Air and oil leave a screw compressor's rotors low down in its tank. A pipe must carry them up into the dome and throw them against its wall, where the oil separates. Positions are x, y, z in mm from the centre of the outlet port; x points away from the port's upright face.

- Port: 34 mm, facing +x. A 5 mm thick foot holds the pipe there, on a 0.8 mm gasket.
- Oil surface: z = -2.
- Dome: oblong, two half circles centred at x = 140, y = -7 and 29, about 122 mm inside radius at z = 269. Its roof is at z = 415.
- A stay from the port's side can hold the pipe at z = 118 to 122.
- Another pipe's bracket begins at y = 37.
- Flow: 4.9 m³/min of intake air at 7 bar and 80 °C, with oil.
- The flow pulses at 187 to 260 Hz.
- Water condenses in cold starts.
- Quantity: 3,000 a year.

What counts is where the mouth ends up: well above the oil and aimed at the wall. One bent tube gets there without joints. It is 304 stainless, since water condenses on it.

The tube is 42 x 2.5 mm, 37 mm inside. Hot air at 8 bar absolute moves at 4.9 / 60 / 8 x 1.2 / 0.001075, about 11 m/s.

It runs out 58 mm, rises to z = 269 and turns into a short spout. Both bends have a 50 mm radius. The first therefore leaves 8 mm of straight tube at the port: 5 for the foot and 3 for its weld.

The spout points 57° to the side, toward -y and away from the other pipe. Its mouth is about 90 mm from the dome wall, so the jet strikes the wall before it can spread far. The upright stays 16 mm clear of the neighbouring bracket and runs straight past the stay, which has to keep it from resonating with the pulses.

The model, in FreeCAD:

```python
"""Riser. The origin is the centre of its lower end, on the gasket, 0.8 mm out from the port's face."""

import math

import FreeCAD as App
import Part
from FreeCAD import Vector

PIPE_D = 42
PIPE_WALL = 2.5
PIPE_BEND = 50
RISER = (58, 269, 62, -57)  # reach from its gasket, height, spout, the spout's bearing from +x

ORIGIN = Vector(0, 0, 0)
X = Vector(1, 0, 0)
Z = Vector(0, 0, 1)


def bend(corner, along, towards):
    """The quarter arc that rounds a corner of the centre line."""
    start = corner - along * PIPE_BEND
    end = corner + towards * PIPE_BEND
    centre = start + towards * PIPE_BEND
    middle = centre + (along - towards) * (PIPE_BEND / math.sqrt(2))
    return Part.Arc(start, middle, end).toShape()


def bar(path, radius):
    """A solid round bar along the path, which starts at the origin along +x."""
    circle = Part.makeCircle(radius, ORIGIN, X)
    circle.rotate(ORIGIN, X, -90)  # seam at the side of the pipe
    return path.makePipeShell([Part.Wire(circle)], True, False)


def pipe(reach, height, spout, bearing):
    out = Vector(math.cos(math.radians(bearing)), math.sin(math.radians(bearing)), 0)
    foot = Vector(reach, 0, 0)
    top = Vector(reach, 0, height)
    mouth = top + out * spout
    path = Part.Wire([
        Part.makeLine(ORIGIN, foot - X * PIPE_BEND),
        bend(foot, X, Z),
        Part.makeLine(foot + Z * PIPE_BEND, top - Z * PIPE_BEND),
        bend(top, Z, out),
        Part.makeLine(top + out * PIPE_BEND, mouth),
    ])
    return bar(path, PIPE_D / 2).cut(bar(path, PIPE_D / 2 - PIPE_WALL))


result = pipe(*RISER)
Part.show(result)
```
